Hanging from the cap of a radial drill's column, this screw raises and lowers the arm. Heights are from the column's top, up positive. A seal runs on 30 mm at 55 to 62, and a 30 mm ball bearing sits at 63 to 76. The screw hangs by two M30x1.5 nuts, 106 to 120, on a thrust bearing. Above, a friction clutch with two plates splined 23 x 28 x 6 fills 122 to 166, then a 4.8 mm disc spring and two 6 mm M20x1 nuts. Below, Tr30x6 bronze nuts on the arm travel between -64 and -763. Lifting takes 20 kN, and the clutch slips at 70 N m. A hand oiler wets the thread. We build 120 a year.

The nuts' travel sets the thread: it runs from -16 to -772, so both nuts stay fully engaged at the lowest position. Its ends have 45° chamfers 4 mm deep. They pass the 3.5 mm deep root, so no thin sliver is left to cut the bronze. The crests are broken by 0.25 mm.

I turn it from ground C45 bar and chase the thread. Seal, bearings and hanging nuts all share one 30 mm diameter. The shoulder at 122 carries the clutch's lower plate, the milled spline runs from 124 to 165, and a 20 mm end takes the spring's nuts.

The weakest place is the 22 mm neck above the thread. If the arm jams, 70 N m can pull about 31 kN at a friction of 0.09. That is 82 MPa of tension with 33 MPa of torsion, about 100 MPa together, which plain C45 carries without hardening.

The part in CadQuery (millimetres):

```python
"""Lift screw."""

import math
import cadquery as cq

RUN = 0.05
CREST_EDGE = 0.25
SPLINE_28 = (23, 28, 6)
SPLINE_RELIEF = 0.4
LIFT_D = 30
LIFT_LEAD = 6
LIFT_TURNS = 126
LIFT_THREAD_TOP = -16
LIFT_ROOT, LIFT_FLOOR, LIFT_CHAMFER = 23, 2, 4  # the threads of screw and nuts end in chamfers that pass their roots
LIFT_END = LIFT_THREAD_TOP - LIFT_TURNS * LIFT_LEAD
SLIP_Z, SLIP_PLATE_T, LINING_T, LIFT_GEAR_W = 122, 10, 1, 22
SLIP_TOP = SLIP_Z + 2 * (SLIP_PLATE_T + LINING_T) + LIFT_GEAR_W
SLIP_SPLINE = (SLIP_Z + 2, SLIP_TOP - 1)


def spline_of(size, play, start, end):
    """A straight-sided spline; the play comes off the shaft, whose root stays clear of the hub."""
    root, outside, width = size
    plane = cq.Workplane("XY", origin=(0, 0, start))
    spline = plane.circle((root - SPLINE_RELIEF) / 2).extrude(end - start)
    for k in range(3):
        tooth = plane.rect(outside + 2, width - play).extrude(end - start)
        spline = spline.union(tooth.rotate((0, 0, 0), (0, 0, 1), 60 * k))
    return spline.intersect(plane.circle((outside - play) / 2).extrude(end - start))


def threaded(outside, root, lead, floor, flank, turns, broken):
    """A right-hand trapezoidal thread from z = 0, where the groove lies on +x. floor: the groove's width at the root; broken: the chamfer at the crest."""
    slope = math.tan(math.radians(flank))
    half, deep = floor / 2 + (outside - root) / 2 * slope, broken / (1 - slope)
    upper = [(root / 2, floor / 2), (outside / 2 - deep, half - deep * slope), (outside / 2 + 0.5, half + broken + 0.5)]
    lower = [(r, -z) for r, z in reversed(upper)]
    helix = cq.Wire.makeHelix(lead, lead, outside / 2)
    groove = cq.Workplane("XZ").polyline(upper + lower).close().sweep(helix, isFrenet=True)

    turn = (
        cq.Workplane("XY")
        .cylinder(lead, outside / 2, centered=(True, True, False))
        .rotate((0, 0, 0), (0, 0, 1), 180)
    )
    for k in (-1, 0, 1):
        turn = turn.cut(groove.translate((0, 0, k * lead)))

    ends = turn.faces("%PLANE")
    flanks = turn.faces("not %PLANE").vals()
    faces = [ends.faces("<Z").val(), ends.faces(">Z").val().moved(cq.Location((0, 0, (turns - 1) * lead)))]
    for k in range(turns):
        faces += [face.moved(cq.Location((0, 0, k * lead))) for face in flanks]
    return cq.Workplane(obj=cq.Solid.makeSolid(cq.Shell.makeShell(faces)))


def chamfer_lift_thread(body):
    neck, reach = LIFT_D / 2 - LIFT_CHAMFER, LIFT_CHAMFER + 1
    for z, way in ((LIFT_END, 1), (LIFT_THREAD_TOP, -1)):
        ring = (
            cq.Workplane("YZ")
            .polyline([(neck, z), (neck + reach, z - way), (neck + reach, z + way * reach)])
            .close()
            .revolve(360, (0, 0, 0), (0, 1, 0))
        )
        body = body.cut(ring, clean=False)
    return body


def lift_screw_blank():
    blank = (
        cq.Workplane("XZ")
        .polyline([(0, LIFT_THREAD_TOP), (11, LIFT_THREAD_TOP), (11, -4), (LIFT_D / 2, 0), (LIFT_D / 2, SLIP_Z), (11.2, SLIP_Z), (11.2, SLIP_SPLINE[1]),
                   (10, SLIP_SPLINE[1]), (10, 185), (9, 186), (0, 186)])
        .close()
        .revolve(360, (0, 0, 0), (0, 1, 0))
    )
    return blank.union(spline_of(SPLINE_28, RUN, *SLIP_SPLINE))


end, middle = (threaded(LIFT_D, LIFT_ROOT, LIFT_LEAD, LIFT_FLOOR, 15, turns, CREST_EDGE) for turns in (1, LIFT_TURNS - 2))
screw = lift_screw_blank()
for z in (LIFT_END, LIFT_THREAD_TOP - LIFT_LEAD):
    screw = screw.union(end.translate((0, 0, z)), clean=False)
screw = chamfer_lift_thread(screw)
screw = screw.union(middle.translate((0, 0, LIFT_END + LIFT_LEAD)), clean=False)

result = screw
```
